- This is the load platform of a small indoor robot, used by pupils.
- It rests on four posts with M3 threads. From the robot's centre (x across, y along) they stand at (±30.5, -19.5) and (±30.5, 62.5) mm.
- A controller board is screwed on top with M3 screws. From its first hole the others are at (1.3, 48.3), (52.1, 5.1) and (52.1, 33.0) mm.
- Pupils add their own sensors and brackets with M3 screws.
- Usable area: at least 115 x 80 mm.
- Load: 30 N, at worst along one edge.
- The tracks below it end at y = ±87 and x = ±87.5; it should not reach beyond them.
- Quantity: 3,000 a year.

A flat plate with holes and no bends can be laser-cut straight from sheet. Acrylic cuts cleanly and insulates the board's solder side. The plate is 132 x 91 mm with 4 mm corners.

Thickness follows from the longest overhang, 42 mm from the front posts to the edge. There 30 N gives 1,260 N mm. Across the two post holes 84.2 mm of width is left, so a 2.5 mm plate sees 1,260 / 87.7 = 14 MPa. Acrylic breaks at about 70 MPa, but under a load that stays it crazes and cracks in time unless the stress is kept to 5 to 10 MPa. That is too thin for 30 N left on the front edge, so the plate is 4 mm thick, which gives 1,260 / 224.5 = 5.6 MPa. The M3 x 8 deck screws reach 4 mm into the posts.

The post holes are 3.4 mm, so that the M3 screws do not press on their walls. The board's four holes are 3.2 mm, and so are eight spare ones: a field of two by three at 15 x 17 mm, and one 15 mm from each long edge. Acrylic cracks under a hard screw, so the four deck screws are only lightly tightened.

The board cannot lie flat on the plate. Its edge is 2.5 mm beyond its first hole, and reaches 1.3 mm over the head of the deck screw at (30.5, 62.5), which is 5.5 mm across and 3 mm high. The board therefore stands on 5 mm plastic spacers, 2 mm clear of the head, and is held by M3 x 16 screws and nuts.

CAD program (FreeCAD, mm):

```python
"""Deck."""

import FreeCAD as App
import Part
from FreeCAD import Vector

M3_CLEAR = 3.4
SPARE_HOLE = 3.2
POST_X, POST_REAR, POST_FRONT = 30.5, 62.5, -19.5
POSTS = [(s * POST_X, y) for y in (POST_FRONT, POST_REAR) for s in (1, -1)]
DECK_L, DECK_W, DECK_T, DECK_CORNER, DECK_Y = 132, 91, 4, 4, 4.5
DECK_FIELD_Y, DECK_FIELD_PITCH, DECK_SPARE_Y = -25, (15, 17), 42
UNO_AT = (23.5, 58.5)
UNO_HOLES = [(0, 0), (-1.3, -48.3), (-52.1, -5.1), (-52.1, -33)]  # Arduino Uno mounting pattern, turned half round; on 5 mm spacers


def deck_holes():
    """(x, y, diameter), from the robot's centre."""
    across, along = DECK_FIELD_PITCH
    spare = [(s * across / 2, DECK_FIELD_Y + i * along) for i in (-1, 0, 1) for s in (1, -1)]
    spare += [(UNO_AT[0] + x, UNO_AT[1] + y) for x, y in UNO_HOLES] + [(POST_X, DECK_SPARE_Y), (-POST_X, DECK_SPARE_Y)]
    return [(x, y, M3_CLEAR) for x, y in POSTS] + [(x, y, SPARE_HOLE) for x, y in spare]


deck = Part.makeBox(DECK_W, DECK_L, DECK_T, Vector(-DECK_W / 2, DECK_Y - DECK_L / 2, 0))
corners = [e for e in deck.Edges if e.BoundBox.ZLength > DECK_T / 2]
deck = deck.makeFillet(DECK_CORNER, corners)
deck = deck.cut([Part.makeCylinder(d / 2, DECK_T + 2, Vector(x, y, -1)) for x, y, d in deck_holes()])

result = deck
Part.show(result)
```
